A small camera hangs under a toy drone's nose and is tilted by finger from level to straight down. This is its case.

Datum: the tilt axis (x), y up, z forward, in mm.

- Two cheeks hold it, x 9.15 to 10.65 on each side, with 3.16 bores. They split at the axis, so the case is laid in.
- A 1 mm soft pad on each cheek, 3 above the axis, rubs on the case's side. The cheeks taper, and their inner faces are at x 9.29 there. Squeeze it by about 0.2.
- Stops: a bar 5.45 above the axis when level, 5.8 to 6.75 ahead of it; ribs 5.45 behind it when looking down, from 5.1 below it downward.
- Camera module: 8 x 8, back at z 1, front mask at z 9.2. It is glued in.
- Ribbon: 9.5 wide, leaving low at the back.
- A separate lens surround closes the front at z 8.8.
- The floor is 18.5 below the axis.
- 200,000 a year.

The case is an ABS box 17 wide and 11 high, open at the front, with 1.1 mm walls. The width comes from the pads: with the sides at ±8.5, each is squeezed by about a fifth. The height gives flat faces 5.5 from the axis, which taper to 5.45 where they meet the stops.

Stub pins 3 mm across turn in the cheeks and end in round knobs 9.8 across, outside them. The knobs are the finger grips. They stand 0.65 clear of the cheeks, as the case's sides do, so it is the pads that keep the case centred. They can be moulded on because the cheeks open at the axis.

The mould parts through pins and knobs. The sides therefore taper both ways from there, and a core from the front forms the hollow.

Inside, two ribs on each side seat the module's back at z 1 and centre it sideways. A slot 10.3 x 1.2 low in the back wall passes the ribbon. The rear edges are rounded by 1.5, which gives them room to swing.

The part in CadQuery (millimetres):

```python
"""Camera housing."""

import cadquery as cq

WALL = 1.1
DRAFT = 1
CAMERA_SIZE = (17, 11)
CAMERA_BACK = 5.5
CAMERA_FRONT = 8.8
CAMERA_PIN_D = 3
KNOB_X = (11.3, 12.7)
KNOB_D = 9.8
SENSOR_SIZE = 8
SENSOR_SEAT = 1
RIBBON_WIDTH, RIBBON_SLOT = 9.5, (-3.8, -2.6)  # flat cable of 18 ways at 0.5 pitch
RIBBON_HALF = RIBBON_WIDTH / 2 + 0.4


def camera_outline(grow=0.0):
    return (
        cq.Sketch()
        .rect(CAMERA_SIZE[0] + 2 * grow, CAMERA_SIZE[1] + 2 * grow)
        .vertices()
        .fillet(1.8 + grow)
    )


front = cq.Workplane("XY").placeSketch(camera_outline()).extrude(CAMERA_FRONT, taper=DRAFT / 2)
back = (
    cq.Workplane("XY")
    .workplane(invert=True)
    .placeSketch(camera_outline())
    .extrude(CAMERA_BACK, taper=DRAFT)
)
cavity = (
    cq.Workplane("XY", origin=(0, 0, CAMERA_FRONT))
    .workplane(invert=True)
    .placeSketch(camera_outline(-WALL))
    .extrude(CAMERA_FRONT + CAMERA_BACK - WALL, taper=DRAFT / 2)
    .faces("<Z")
    .edges()
    .fillet(0.5)
)
housing = front.union(back).faces("<Z").edges().fillet(1.5).cut(cavity)

# Stub pins with their round knobs
wall, (inner, outer) = CAMERA_SIZE[0] / 2 - 0.5, KNOB_X
pin = (
    cq.Workplane("XY")
    .polyline([
        (wall, 0),
        (outer, 0),
        (outer - 0.15, KNOB_D / 2 - 0.6),
        (outer - 0.6, KNOB_D / 2),
        (inner + 0.1, KNOB_D / 2),
        (inner, CAMERA_PIN_D / 2),
        (wall, CAMERA_PIN_D / 2),
    ])
    .close()
    .revolve(360, (0, 0, 0), (1, 0, 0))
)
housing = housing.union(pin).union(pin.mirror("YZ"))

# Ribs that seat the camera module, and the slot for its ribbon
x = SENSOR_SIZE / 2
floor, wall = WALL / 2 - CAMERA_BACK, CAMERA_SIZE[0] / 2 - WALL + 0.1
for y in (-1.8, 1.8):
    rib = (
        cq.Workplane("XZ")
        .polyline([
            (x - 1.1, floor),
            (x - 1, SENSOR_SEAT),
            (x + 0.05, SENSOR_SEAT),
            (x + 0.15, SENSOR_SEAT + 2),
            (wall, SENSOR_SEAT + 2),
            (wall, floor),
        ])
        .close()
        .extrude(10, both=True)
        .intersect(
            cq.Workplane("XY", origin=(5, y, floor))
            .rect(10, 2 * 0.58)
            .extrude(CAMERA_FRONT - floor, taper=DRAFT / 2)
        )
    )
    housing = housing.union(rib).union(rib.mirror("YZ"))

slot = (
    cq.Workplane("XY")
    .box(2 * RIBBON_HALF, RIBBON_SLOT[1] - RIBBON_SLOT[0], WALL, centered=(True, False, False))
    .translate((0, RIBBON_SLOT[0], -CAMERA_BACK))
)

result = housing.cut(slot)
```
